- Front cover of a narrow drive casing, and its switch panel.
- Two upright 8 mm plates carry it, their outer faces 56 mm apart. Datum: their lower edge, and the plane midway between them.
- The plates' front edge is upright to 459 mm, then leans back at 43° to the horizontal for 76 mm. The corner between is rounded to 2 mm.
- M4 threads in those edges: 24 mm to each side of the midplane, at heights 22 and 437.
- Two circuit breakers poke through, noses 36 x 45 mm, centred at heights 242 and 365.
- A pilot lamp needs an 8.2 mm hole at height 85.
- A stop switch needs a 28 x 52 mm opening in the middle of the slope.
- Mains wiring lies behind, so metal must be earthed. The earth lead goes to an M4 x 8 weld stud on the cover's inside, at height 172, 6 mm right of the midplane as seen from the front. Load: a 50 N push on the switch.
- Number a year: 12.

One strip of 1.5 mm mild steel covers both faces, bent once by 47° where the slope begins. Two separate covers would leave a joint above live parts. Steel also takes a welded earth stud.

The strip is 56 mm wide, flush with the plates' outer faces. Four 4.5 mm holes match their threads. Each breaker opening is 36.6 x 45.6 mm, 0.3 mm clear all round, which leaves strips of 9.7 mm beside it. The switch's opening leaves 14 mm on each side to take the push.

The laser cuts all openings in the flat, and the brake makes the fold with an inside radius of 1.5 mm. At over 500 mm the cover is too long for the shop's tumbler, so its edges are broken on the mill before painting.

The model, in build123d:

```python
"""Casing front. x = 0 is the midplane, z = 508 the plates' lower edge, and y = -157 their upright front edge."""

from math import cos, radians, sin, tan
from build123d import *

FRAME_X = 10
PLATE_T, CASING_GAP, COVER_T = 8, 40, 1.5
CASING_HALF, CASING_Z, CASING_KNEE, FACET = 157, (508, 1019), 967, 43  # FACET: the slope's angle to the horizontal
COVER_SCREW_Z = (530, 945)
BREAKER_Z = (750, 873)
BREAKER = (36, 58, 82)
BREAKER_NOSE = 45
PILOT_Z, STOP_CUT = 593, (28, 52)
CLEAR = {3: 3.4, 4: 4.5, 5: 5.5, 6: 6.6, 8: 9, 10: 11, 12: 13.5, 16: 16.5}
PLATE_X = FRAME_X - PLATE_T
BACK_X = PLATE_X - CASING_GAP - PLATE_T
CASING_X, CASING_W, EDGE_X = (BACK_X + FRAME_X) / 2, FRAME_X - BACK_X, (BACK_X + PLATE_T / 2, PLATE_X + PLATE_T / 2)
SHOULDER_L = (CASING_Z[1] - CASING_KNEE) / sin(radians(FACET))
CROWN_HALF = CASING_HALF - SHOULDER_L * cos(radians(FACET))
RIGHT = (1, 0, 0)
BACK = (0, 1, 0)
FRONT = (0, -1, 0)
ON_END = (Align.CENTER, Align.CENTER, Align.MIN)


def polar(r, angle):
    return r * cos(radians(angle)), r * sin(radians(angle))


def rounds(points, way, d, length, mode=Mode.ADD):
    with Locations(*[Plane(p, z_dir=way) for p in points]):
        Cylinder(d / 2, length, align=ON_END, mode=mode)


def holes(points, way, d, depth):
    rounds(points, way, d, depth, Mode.SUBTRACT)


def block(x, y, z, mode=Mode.ADD, r=0):
    """A block between pairs of coordinates; r rounds its upright edges."""
    with BuildSketch(Plane.XY.offset(min(z))) as outline:
        with Locations((sum(x) / 2, sum(y) / 2)):
            RectangleRounded(abs(x[1] - x[0]), abs(y[1] - y[0]), r) if r else Rectangle(abs(x[1] - x[0]), abs(y[1] - y[0]))
    extrude(outline.sketch, abs(z[1] - z[0]), mode=mode)


def both(half):
    return -half, half


def outline(corners, r=0, plane=Plane.XY):
    """A closed outline; a corner is (x, y), or (x, y, its own radius)."""
    with BuildSketch(plane) as sketch:
        turning = sum(a[0] * b[1] - a[1] * b[0] for a, b in zip(corners, corners[1:] + corners[:1]))
        Polygon(*[c[:2] for c in (corners if turning > 0 else corners[::-1])], align=None)
        for c in corners:
            if radius := (c[2] if len(c) > 2 else r):
                fillet(sketch.vertices().sort_by_distance((c[0], c[1], 0))[0], radius)
    return sketch.sketch


def folded(path, t, width):
    """Sheet along x whose outside follows path in y and z, the metal on its left; bends have an inside radius of t."""
    path = [Vector(p) for p in path]
    left = [(b - a).normalized().rotate(Axis.Z, 90) for a, b in zip(path, path[1:])]
    inner = [p + (m + n) * (t / (1 + m.dot(n))) for p, m, n in zip(path, left[:1] + left, left + left[-1:])]
    turns = [0] + [1 if m.cross(n).Z > 0 else -1 for m, n in zip(left, left[1:])] + [0]
    corners = [(p.X, p.Y, {0: 0, 1: 2 * t, -1: t}[k]) for p, k in zip(path, turns)] + [(p.X, p.Y, {0: 0, 1: t, -1: 2 * t}[k]) for p, k in zip(inner, turns)][::-1]
    extrude(outline(corners, plane=Plane.YZ.offset(width[0])), width[1] - width[0], dir=RIGHT)


SHOULDER = Plane((CASING_X, -(CASING_HALF + CROWN_HALF) / 2, (CASING_KNEE + CASING_Z[1]) / 2), x_dir=RIGHT, z_dir=(0, -sin(radians(FACET)), cos(radians(FACET))))
COVER_KNEE = Vector(-CASING_HALF - COVER_T, CASING_KNEE + COVER_T * tan(radians(45 - FACET / 2)))
COVER_PATH = [tuple(p)[:2] for p in (COVER_KNEE + polar(SHOULDER_L + 0.3, FACET), COVER_KNEE, (COVER_KNEE.X, CASING_Z[0]))]
COVER_HOLES = [(x - CASING_X, z) for x in EDGE_X for z in COVER_SCREW_Z]


def make_casing_rear():
    with BuildPart() as cover:
        folded(COVER_PATH, COVER_T, both(CASING_W / 2))
        holes([(x, COVER_KNEE.X, z) for x, z in COVER_HOLES], BACK, CLEAR[4], COVER_T)
    return cover.part


with BuildPart() as cover:
    add(make_casing_rear())
    for z in BREAKER_Z:
        block(both(BREAKER[0] / 2 + 0.3), (-CASING_HALF - COVER_T, -CASING_HALF), (z - BREAKER_NOSE / 2 - 0.3, z + BREAKER_NOSE / 2 + 0.3), Mode.SUBTRACT)
    holes([(0, -CASING_HALF, PILOT_Z)], FRONT, 8.2, COVER_T)
    with Locations(Pos(-CASING_X, 0, 0) * SHOULDER.location):
        Box(*STOP_CUT, 4 * COVER_T, mode=Mode.SUBTRACT)

result = cover.part
```
